The plate under a tilting laser head bolts to M6 table holes on a 25 mm grid, through steel seats (10.04 mm shank, 14 x 2.5 mm head) at (-61.5 and 63.5, ±50), in mm ahead and left of the head's centre. It carries 8 mm bearing discs, 4 mm thick at (60, -32), 2.5 mm at (60, 32) and (-97.5, 0), with tops 9, 7.5 and 9 mm above the table, and a 54 x 23 mm bridge round the last, on M4 screws at (-91.5, ±19); a 4 mm stop screw from above, with a 7 x 3 mm head at its lower end 3 mm above the table, swings 0.7 mm at (60, 0). Four 6 mm springs at (5 and 25, ±16) pull up 85 N together on 2 x 18 mm pins, and an 8 mm spring from (-60, -25) pulls 47 N on one at (-60, 25); 150 a year, for clean rooms, in a 1.8 kg instrument.

The plate must hold its bearing points still and leave most of the 1.8 kg to the head. Milled from 6061-T6 it weighs about 0.4 kg; steel would take 1.1 kg. The waist sheds some 60 g where nothing is fixed.

At 9 mm thick, the bridge's screw heads can sink 4.5 mm from below and keep 4.5 mm of metal under them. The two front disc seats are both bored 4 mm deep, which puts the thinner disc at its 7.5 mm height.

The spring holes are 9 mm, so each spring has 1.5 mm round it. Grooves 3 mm deep across them keep the pins clear of the table. A 66 x 11 mm slot sinks the side spring into the plate. The stop screw's hole is 6 mm, which leaves 1 mm for its 0.7 mm swing.

The plate is anodised, with the press bores masked, as 5 µm a side would tighten their 0.04 mm press.

The part in CadQuery (millimetres):

```python
"""Base plate."""

import cadquery as cq

EDGE = 0.5
BOND = 0.05  # glue line, on each side of a disc
CLEAR = {2: 2.4, 3: 3.4, 4: 4.5, 6: 6.6}
COUNTERBORE = {3: 6, 4: 7.5}
BASE_X, BASE_L, BASE_W, BASE_T, BASE_R, BASE_EDGE = 1, 161, 117, 9, 10, 0.8
WAIST_L, WAIST_W = 66, 85
TABLE_GRID = 25  # optical table, M6 holes
LUGS = [(BASE_X + x * TABLE_GRID, y * TABLE_GRID) for x in (-2.5, 2.5) for y in (-2, 2)]
LUG_D = 14
LUG_T = 2.5
LUG_SHANK = 10
BRIDGE_X = -97.5
BRIDGE_L = 23
BRIDGE_W = 54
BRIDGE_R = 8
BRIDGE_SCREWS = [(BRIDGE_X + 6, y) for y in (-19, 19)]
BRIDGE_SINK = 4.5
GAP = 3
PIVOT, SUPPORT, STOP = (60, -32), (60, 32), (60, 0)
BALL_D = 6
SEAT_D = 8
SEAT_T = 4
PAD_T = 2.5
SUPPORT_DEEP = PAD_T + (BALL_D - GAP) / 2
STOP_HOLE = 6
STOP_BORE = 9.5
STOP_DEEP = 6.6
SPRINGS = [(x, y) for x in (5, 25) for y in (-16, 16)]
SPRING_HOLE = 9
GROOVE_L = 21
GROOVE_W = 2.1
GROOVE_DEEP = 3
POST = (-60, -25)
ANCHOR = (-60, 25)
SIDE_SLOT = (66, 11)
ANCHOR_DEEP = 5
SIDE_SLOT_AT = (POST[0], (POST[1] + ANCHOR[1]) / 2)
SEAM = 0.15


def both_sides(half):
    """An anticlockwise outline of (x, y) corners from its half at +y."""
    return half + [(x, -y) for x, y in reversed(half)]


LUG_SLOPE = (BASE_W - WAIST_W) / 2  # the lugs' flanks run at 45 degrees
BASE_OUTLINE = both_sides([
    *[(BASE_X + x, w / 2) for x, w in [
        (BASE_L / 2, BASE_W), (WAIST_L / 2 + LUG_SLOPE, BASE_W), (WAIST_L / 2, WAIST_W), (-WAIST_L / 2, WAIST_W),
        (-WAIST_L / 2 - LUG_SLOPE, BASE_W), (-BASE_L / 2, BASE_W), (-BASE_L / 2, BRIDGE_W)]],
    (BRIDGE_X - BRIDGE_L / 2, BRIDGE_W / 2)])

plate = (
    cq.Workplane("XY")
    .polyline(BASE_OUTLINE).close()
    .extrude(BASE_T)
    .edges("|Z and (not <X)").fillet(BASE_R)
    .edges("|Z and <X").fillet(BRIDGE_R)
    .faces("<Z or >Z").edges().chamfer(BASE_EDGE)
)

# from above
plate = (
    plate.faces(">Z").workplane(origin=(0, 0, BASE_T))
    .pushPoints(LUGS).cboreHole(LUG_SHANK, LUG_D + 2 * SEAM, LUG_T)
    .pushPoints([PIVOT]).hole(SEAT_D + 2 * BOND, SEAT_T)
    .pushPoints([SUPPORT]).hole(SEAT_D + 2 * BOND, SUPPORT_DEEP)
    .pushPoints([(BRIDGE_X, 0)]).hole(SEAT_D + 2 * BOND, PAD_T)
    .faces(">Z").edges(cq.selectors.RadiusNthSelector(0)).chamfer(EDGE)  # the three seats
    .faces(">Z").workplane(origin=(0, 0, BASE_T))
    .pushPoints(SPRINGS).hole(SPRING_HOLE)
    .pushPoints([SIDE_SLOT_AT]).slot2D(*SIDE_SLOT, 90).cutThruAll()
    .pushPoints([ANCHOR]).slot2D(GROOVE_L, GROOVE_W).cutBlind(-ANCHOR_DEEP)
)

# from below
plate = (
    plate.faces("<Z").workplane(origin=(0, 0, 0))
    .pushPoints(SPRINGS).slot2D(GROOVE_L, GROOVE_W, 90).cutBlind(-GROOVE_DEEP)
    .pushPoints([STOP]).cboreHole(STOP_HOLE, STOP_BORE, STOP_DEEP)
    .pushPoints(BRIDGE_SCREWS).cboreHole(CLEAR[4], COUNTERBORE[4], BRIDGE_SINK)
)

result = plate
```
